This is the rear half of the conical cover between a robot's round base and its torso. It must come off to the rear for service.

Heights are from the floor, radii from the robot's axis.
- Front half: a cone of 208 mm outside radius at 211 mm height, leaning in 20°. It ends 0.2 mm before the centre plane.
- A lidar looks out below 211 mm; keep that free.
- Inside, a steel plate of 194 mm radius has its top at 234 mm. Four separate lugs, bonded inside the rear half, stand on it; the two rearmost are screwed down through the hatch opening.
- Above is the torso's round belly. Seen from the side, the edge must follow an ellipse centred at 426 mm height, with half-axes of 160 mm lengthwise and 82 mm upright.
- A hatch, 160 × 118 mm with 17 mm corners, centred at 294 mm, closes an opening in the back and must lap 10 mm all round.

It takes a 50 N push by hand. White, wiped with disinfectant. 300 a year.

At 300 a year a mould for so large a cover would not pay, so the skirt is vacuum-formed ABS. The 20° lean is ample draft. Since both halves lie on the same cone, one forming tool serves both. Each forming runs on past the centre plane and is trimmed 0.2 mm short of it, which leaves a 0.4 mm seam; a single cut through a whole cone would take out the cutter's full width.

The wall is 2.8 mm. At the plate's top the inner radius is then 196.6 mm, which leaves 2.6 mm to the plate's edge, so the skirt slides off rearwards without catching.

Besides the seam edges and the lower rim, two cuts are routed after forming. The upper one follows the given ellipse: 344 mm high at the sides, rising to about 389 mm at the back. The other is the hatch opening, 140 × 98 mm with 7 mm corners, which is the hatch less its 10 mm lap. It is cut straight along the direction of travel, so the router needs no tilting.

Paint gives the white and covers the forming marks.

The part in build123d (millimetres):

```python
"""Rear skirt."""

from functools import cache
from math import cos, radians, tan
from build123d import *

COVER_R = 250
SKIRT_R, SKIRT_BOTTOM, SKIRT_LEAN = 208, 211, 20
SKIRT_WALL = 2.8
SADDLE_Y, SADDLE_H, SADDLE_LOW = 160, 82, 344
HATCH_W = 160
HATCH_H = 118
HATCH_R = 17
HATCH_Z = 294
HATCH_LAP = 10
SEAM = 0.4  # between the trimmed edges of the front and rear halves
SHELF_Z = 445
CUT, KEEP = Mode.SUBTRACT, Mode.INTERSECT


def block(x0, x1, y0, y1, z0, z1, mode=Mode.ADD):
    with Locations(((x0 + x1) / 2, (y0 + y1) / 2, (z0 + z1) / 2)):
        Box(x1 - x0, y1 - y0, z1 - z0, mode=mode)


def outline(*points, on=Plane.XZ):
    with BuildSketch(on) as sketch:
        with BuildLine():
            Polyline(*points, close=True)
        make_face()
    return sketch.sketch


def skirt_r(z, grow=0):
    return SKIRT_R - (z - SKIRT_BOTTOM) * tan(radians(SKIRT_LEAN)) + grow / cos(radians(SKIRT_LEAN))


def cone(grow=0, low=SKIRT_BOTTOM, high=SADDLE_LOW + 70):
    with BuildPart() as form:
        revolve(outline((0, low), (skirt_r(low, grow), low), (skirt_r(high, grow), high), (0, high)), Axis.Z)
    return form.part


def saddle():
    with BuildPart() as form:
        with BuildSketch(Plane.YZ):
            with Locations((0, SADDLE_LOW + SADDLE_H)):
                Ellipse(SADDLE_H, SADDLE_Y, rotation=90)
        extrude(amount=SKIRT_R, both=True)
    return form.part


def hatch_outline(inset):
    with BuildSketch(Plane.XZ) as sketch:
        with Locations((0, HATCH_Z)):
            RectangleRounded(HATCH_W - 2 * inset, HATCH_H - 2 * inset, HATCH_R - inset)
    return sketch.sketch


@cache
def make_front_skirt():
    """Built facing +y, like the rear half."""
    with BuildPart() as skirt:
        add(cone())
        add(cone(-SKIRT_WALL), mode=CUT)
        add(saddle(), mode=CUT)
        block(-COVER_R, COVER_R, SEAM / 2, COVER_R, 0, SHELF_Z, KEEP)
    return skirt.part


@cache
def make_rear_skirt():
    """It slides off to the rear, and bares the control board."""
    with BuildPart() as skirt:
        add(make_front_skirt())
        extrude(hatch_outline(HATCH_LAP), SKIRT_R, dir=(0, 1, 0), mode=CUT)
    return skirt.part


result = make_rear_skirt()
```
